We need a floor for the chamber from which customers take their ice cream. The filled cup comes up through this floor on a carrier's ring, so the opening has to pass the ring and its arm but leave little else open.

Measure x from the chamber's middle and y inward from the door's outer face. The stainless walls' inner faces are at x = ±86.8 and y = 143.8, with 1.2 mm inside radius at the rear corners. Nothing may reach further forward than y = 14.7.

The ring is 88 mm across and rises vertically at x = 0, y = 75. Its arm is 22 mm wide and runs straight to a pivot at x = -118, y = 130, outside the left wall, which has a slot for it.

The floor may catch a dropped cup of 0.3 kg. It gets wet, sticky and wiped every day. One per kiosk, 200 kiosks a year.

The opening is a keyhole: a round hole for the ring and a slot for the arm. The hole is 94 mm, which leaves 3 mm all round the ring. The slot is 28 mm wide, again 3 mm a side, and runs at 25° from the hole out through the left edge toward the pivot. A plain rectangular opening would be simpler but would leave more open for spoons to fall through.

What remains is 12.6 mm of sheet in front of the hole and about 22 mm behind it, enough to hold the two sides together while the piece is welded in. A dropped cup is no load for it.

I use 1.2 mm stainless 304, like the walls, so that it welds to them and doesn't rust. It is a flat laser-cut piece. The rear corners are rounded 1.2 mm to fit the walls' bends, and the front edge stops at y = 15.5.

The model, in build123d:

```python
"""Chamber floor."""

from math import acos, cos, radians, sin, tan
from build123d import *

CUT = Mode.SUBTRACT
SHEET = 1.5
DOOR_Y = -470
GUIDE_T = 12
GUIDE_BACK = -SHEET - GUIDE_T
CHAMBER_X = 88
CHAMBER_BACK = -145
FREEZER_AT = (-38, -180, 910)
SKIN = 1.2
PISTON_Y = -30
ARM = 130
SWING_Y = FREEZER_AT[1] + PISTON_Y - ARM
HATCH_SWING = -115
RING_D = 88


def corners(points):
    """For each (x, y, radius) of a closed polygon: where its rounding starts, its middle, and where it ends."""
    for before, here, after in zip(points[-1:] + points[:-1], points, points[1:] + points[:1]):
        p, radius = Vector(*here[:2]), here[2] if len(here) > 2 else 0
        a, b = (Vector(*before[:2]) - p).normalized(), (Vector(*after[:2]) - p).normalized()
        half = acos(max(-1, min(1, a.dot(b)))) / 2
        yield (p + a * (radius / tan(half)), p + (a + b).normalized() * (radius / sin(half) - radius), p + b * (radius / tan(half))) if radius else (p, None, p)


def outline(*points):
    """A polygon of (x, y) or (x, y, corner radius)."""
    rounds, edges = list(corners(list(points))), []
    for (start, middle, end), following in zip(rounds, rounds[1:] + rounds[:1]):
        if middle is not None:
            edges.append(Edge.make_three_point_arc(start, middle, end))
        if (following[0] - end).length > 1e-6:
            edges.append(Edge.make_line(end, following[0]))
    return Face(Wire(edges))


def pierce(points, d):
    """Round holes in the open sketch."""
    with Locations(*points):
        Circle(d / 2, mode=CUT)


keyhole = True

w, cup = CHAMBER_X - SKIN, (0, SWING_Y + ARM * cos(radians(HATCH_SWING)) - DOOR_Y)
with BuildPart() as end:
    with BuildSketch():
        add(outline((-w, 2 - GUIDE_BACK), (w, 2 - GUIDE_BACK), (w, -CHAMBER_BACK - SKIN, SKIN), (-w, -CHAMBER_BACK - SKIN, SKIN)))
        if keyhole:
            pierce([cup], RING_D + 6)
            with Locations(Pos(*cup) * Rot(0, 0, HATCH_SWING + 270) * Pos(ARM / 2, 0)):
                Rectangle(ARM, 28, mode=CUT)
    extrude(amount=SKIN)

result = end.part
```
